Two sealed ball bearings, 20 x 47 x 14 mm, sit in one housing and carry a 20 mm shaft. Their inner rings must be held 36 mm apart, face to face, while a screw in the shaft's end clamps the whole row with up to 9 kN.

The inner rings are 28.6 mm across outside; nothing may touch the seals or outer rings. Between the bearings the housing narrows to a bore of 26.8 mm. Both bearings are pressed in before the shaft, so your part lies loose in there, out of sight, until the shaft is pushed through from one end. It then turns with the shaft at up to 200 rpm. Each robot has two such housings: 400 parts a year.

This is a plain sleeve, turned from free-cutting steel bar and zinc plated: 26 mm outside, 20.2 mm bore, 36 mm long.

The outside is settled by the blind assembly. In a 26.8 mm housing bore the loose sleeve can drop only 0.4 mm off centre. A 0.5 mm chamfer at both ends of the bore, with 0.1 mm of play round the shaft, lets the shaft's end pick it up. The same 0.4 mm keeps the sleeve clear of the housing once it turns, and 26 mm stays inside the 28.6 mm inner rings, away from the seals.

At the chamfered ends 178 mm² is left, so 9 kN of clamping gives about 51 MPa. Both ends are chamfered, so it can go in either way round.

The model, in build123d:

```python
"""Bearing spacer."""

from build123d import *

Z = Vector(0, 0, 1)
LEAD_IN = 0.5
B6204 = (20, 47, 14, 28.6)
SHAFT_D = 20
CARTRIDGE_L = 60
CARTRIDGE_PILOT = 4
SPACER_D = 26
SPACER_L = CARTRIDGE_L + CARTRIDGE_PILOT - 2 * B6204[2]
UP = (Align.CENTER, Align.CENTER, Align.MIN)


def tube(outside, bore, length):
    with BuildPart() as sleeve:
        Cylinder(outside / 2, length, align=UP)
        Cylinder(bore / 2, length, align=UP, mode=Mode.SUBTRACT)
    return sleeve.part


def rims(part, diameter, *heights):
    """The round edges of that diameter about z, at those heights."""
    return [e for e in part.edges().filter_by(GeomType.CIRCLE) if abs(2 * e.radius - diameter) < 0.01 and any((e.arc_center - Z * z).length < 0.01 for z in heights)]


outside = SPACER_D
shaft = SHAFT_D
length = SPACER_L

with BuildPart() as sleeve:
    add(tube(outside, shaft + 0.2, length))
    chamfer(rims(sleeve, shaft + 0.2, 0, length), LEAD_IN)

result = sleeve.part
```
